An electrician opens a motor's terminal hood to connect the supply. The part closes that opening, and it should be impossible to refit it wrongly.

From the opening's centre:
- The opening is 129 x 125 mm, with its corners cut off for the screws.
- Four M5 threads at ±62.5 mm across and ±60.5 mm up, each under a 9.5 mm pad that stands 2 mm proud.
- A soft gasket round the opening, squeezed to 2 mm.
- A round signal connector stands above; its edge is 71 mm from the centre.
- Live studs end 23 mm below the part, which must be earthed through its screws.
- The screw on the end of the motor's shaft turns 17.5 mm above the centre; its head ends 1.3 mm below the part.
- Coolant splash; 3,000 a year.

Nothing needs to hang on this lid, so it can be a flat plate. It must also stay flat, for the shaft's turning screw leaves only 1.3 mm under it. Galvanised sheet, 3 mm thick, spans the 125 mm between screws and presses the gasket; zinc and paint keep coolant off the steel. The paint is masked round the holes, so that the screws' washers earth it.

I make it 141 x 137 mm with 15 mm corners. It overlaps the opening by 6 mm on every side, and its upper edge stays 2.5 mm from the connector. Four 5.5 mm holes give the M5 screws 0.25 mm of play all round and lie 8 mm in from the edges.

The hole pattern is symmetrical, so the lid fits just as well when turned by half a turn. For 3,000 flat plates a year laser cutting needs no die.

The model, in build123d:

```python
"""Lid. Plain, with nothing tied to it; it fits either way round, 23 mm clear of the studs.
The origin lies on the motor's axis, 17.5 mm above the opening's centre; Y is up, and Z = 0 is the underside."""

from build123d import *

CLEARANCE = {4: 4.5, 5: 5.5, 6: 6.6}
HOOD_H = 174
SHELF_FROM = 52
LID = (141, 137)
LID_R = 15
LID_T = 3
LID_SCREW_INSET = 8
LID_MIDDLE = (SHELF_FROM - HOOD_H / 2) / 2
LID_HOLES = [(x * (LID[0] / 2 - LID_SCREW_INSET), LID_MIDDLE + y * (LID[1] / 2 - LID_SCREW_INSET)) for x in (1, -1) for y in (1, -1)]

with BuildPart() as lid:
    with BuildSketch():
        with Locations((0, LID_MIDDLE)):
            RectangleRounded(*LID, LID_R)
        with Locations(*LID_HOLES):
            Circle(CLEARANCE[5] / 2, mode=Mode.SUBTRACT)
    extrude(amount=LID_T)

result = lid.part
```
